Two of this part, set end to end, make the upright ring round a heated pan that must hold spilt liquid. Sizes in mm from the middle of the pan's floor.

- Pan floor: an aluminium plate with a raised seat of 146.5 × 189. Round the seat runs a rebate 3 deep, in which the ring stands. It needs 2.5 of space inside the ring for a poured seal.
- Cover above: opening 149.5 × 192, which must overhang the ring's inside by 1.
- Gasket: 4 thick, underside at height 44.7; the rim should sink about a third into it.
- Insulation boards outside: inner faces at x ±77.3 and y ±98.5.
- The ring must be liquid-tight, and joined to the plate without warping it.
- Up to 135 °C; water and ethanol.
- 3,000 a year.

A ring split into two identical halves needs only one flat pattern and two bends a piece, and each half comes off the press brake freely. The seams fall in the middle of the short sides, on flat metal, where a TIG torch reaches them easily.

The material is 5052-H32 aluminium, which bends to an inside radius of 1.5 mm, welds tight and doesn't rust. At 1.21 mm thick it fits between the 151.5 × 194 mm inside size and the insulation, with 0.3 mm to spare.

The height is 49.1 mm: 3 down into the rebate and 46.1 above the seat, which sinks the rim 1.4 mm into the gasket.

Only short tacks join the ring to the plate. They hold it and earth it, while the poured seal does the sealing, so the plate stays flat. The edges are plain, with no holes for liquid to find.

The model, in CadQuery:

```python
"""Well wall. z = 0 is its foot in the rebate, 3 below the pan's floor."""

import cadquery as cq

BAY_W = 149.5
BAY_L = 192
WALL_T, WALL_R, WALL_H, OVERHANG = 1.21, 1.5, 49.1, 1  # the cover overhangs the wall, so that drips fall inside and no metal block lowered into the pan catches on the rim
PAN_W, PAN_L = BAY_W + 2 * OVERHANG, BAY_L + 2 * OVERHANG
WALL_X, WALL_Y = PAN_W / 2 + WALL_T, PAN_L / 2 + WALL_T

inside = (
    cq.Workplane("XY")
    .box(PAN_W / 2, PAN_L, WALL_H, centered=(False, True, False))
    .edges("|Z and >X")
    .fillet(WALL_R)
)

wall = (
    cq.Workplane("XY")
    .box(WALL_X, 2 * WALL_Y, WALL_H, centered=(False, True, False))
    .edges("|Z and >X")
    .fillet(WALL_R + WALL_T)
    .cut(inside)
)

result = wall
```
